We need 400 a year of the piece that carries a stepper motor on a belt housing and lets it slide to tension the belt. Take the motor's axis and the housing floor as datum. The motor sits above, 42 mm square, with a 22 mm pilot 2 mm high and four M3 threads, 4.5 mm deep, on a 31 mm square. The piece lies in a recess 60 mm wide and 6.5 mm deep, from x = -31.5 to 32.5 mm. Four M4 screws come up through slots in the floor at x = ±10, y = ±23.5 mm, reach 5.5 mm above it and allow ±2 mm of travel. A pulling block hangs below on two M3 screws at x = -17, y = ±7 mm, which reach 5 mm above the floor. The belt pulls with about 62 N at full motor torque, besides its tension.

The load is small, so the screws settle the shape. I mill it from 6061 plate, from both sides, with no tooling to pay for.

At 6 mm thick, the M4 tips end 0.5 mm below the plate's top, and the pulling block's M3 tips stay 1 mm below the motor's face. The motor's own screws enter from below in 6 mm counterbores, 3.5 mm deep. Their heads sink fully, so the plate slides flat on the floor, and 2.5 mm remains under them. An M3 x 6 screw then reaches 3.5 mm into the motor's 4.5 mm threads.

The width of 59.6 mm leaves 0.2 mm a side, so the recess keeps the plate straight while it is pulled. The length of 58 mm leaves 2.5 and 3.5 mm at the ends, more than the 2 mm of travel. A 22.2 mm bore centres the motor. The M4 and M3 holes for the floor screws and the pulling block are tapped through.

The model, in build123d:

```python
"""Motor plate."""

from build123d import *

EDGE = 0.3
CLEAR = {3: 3.4, 4: 4.5, 6: 6.4, 8: 9}  # clearance holes
M3_BORE_D, M3_BORE_H = 6, 3.5  # counterbore for ISO 4762 M3
PLATE_L, PLATE_W, PLATE_T, PLATE_R = 58, 59.6, 6, 4
PLATE_SCREWS, PLATE_SINK_D, PLATE_BORE = (20, 47), 4.6, 22.2
PULL_X = -17
PULL_SCREWS = 14
MOTOR_HOLES = 31
CUT = Mode.SUBTRACT
UP, DOWN = (0, 0, 1), (0, 0, -1)
ON_BASE = (Align.CENTER, Align.CENTER, Align.MIN)


def grid(dx, dy, x=0):
    return [(x + i * dx / 2, j * dy / 2) for i, j in ((-1, -1), (1, -1), (1, 1), (-1, 1))]


def disc(d, z0, z1, at=((0, 0),), mode=Mode.ADD):
    with Locations(*[(x, y, z0) for x, y in at]):
        Cylinder(d / 2, z1 - z0, align=ON_BASE, mode=mode)


def countersink(d, mouths, into):
    with Locations(*[Plane(m, z_dir=into) for m in mouths]):
        Cone(d / 2, 1, d / 2 - 1, align=ON_BASE, mode=CUT)


def level(places, z):
    return [(x, y, z) for x, y in places]


def rims(part, *circles, at=((0, 0),)):
    """The level round edges with these (diameter, height)."""
    return [e for e in part.edges().filter_by(GeomType.CIRCLE)
            if any(abs(2 * e.radius - d) < 1e-3 and (e.arc_center - Vector(x, y, z)).length < 1e-3 for d, z in circles for x, y in at)]


def border(part, z):
    """The outer edges of the largest level face at this height."""
    return part.faces().filter_by(Plane.XY).filter_by_position(Axis.Z, z - 1e-3, z + 1e-3).sort_by(SortBy.AREA)[-1].outer_wire().edges()


def panel(xs, width, r, y=0):
    with BuildSketch() as s:
        with Locations((sum(xs) / 2, y)):
            RectangleRounded(abs(xs[1] - xs[0]), width, r)
    return s.sketch


def prism(sketch, z0, z1, mode=Mode.ADD):
    extrude(Pos(0, 0, z0) * sketch, z1 - z0, dir=UP, mode=mode)


screws = grid(MOTOR_HOLES, MOTOR_HOLES)
with BuildPart() as p:
    prism(panel((-PLATE_L / 2, PLATE_L / 2), PLATE_W, PLATE_R), 0, PLATE_T)
    disc(PLATE_BORE, 0, PLATE_T, mode=CUT)  # NEMA 17 pilot and holes
    chamfer(border(p, PLATE_T) + rims(p, (PLATE_BORE, PLATE_T)), EDGE)
    disc(CLEAR[3], 0, PLATE_T, screws, CUT)
    disc(M3_BORE_D, 0, M3_BORE_H, screws, CUT)
    disc(4, 0, PLATE_T, grid(*PLATE_SCREWS), CUT)
    countersink(PLATE_SINK_D, level(grid(*PLATE_SCREWS), PLATE_T), DOWN)
    disc(3, 0, PLATE_T, [(PULL_X, -PULL_SCREWS / 2), (PULL_X, PULL_SCREWS / 2)], CUT)

result = p.part
```
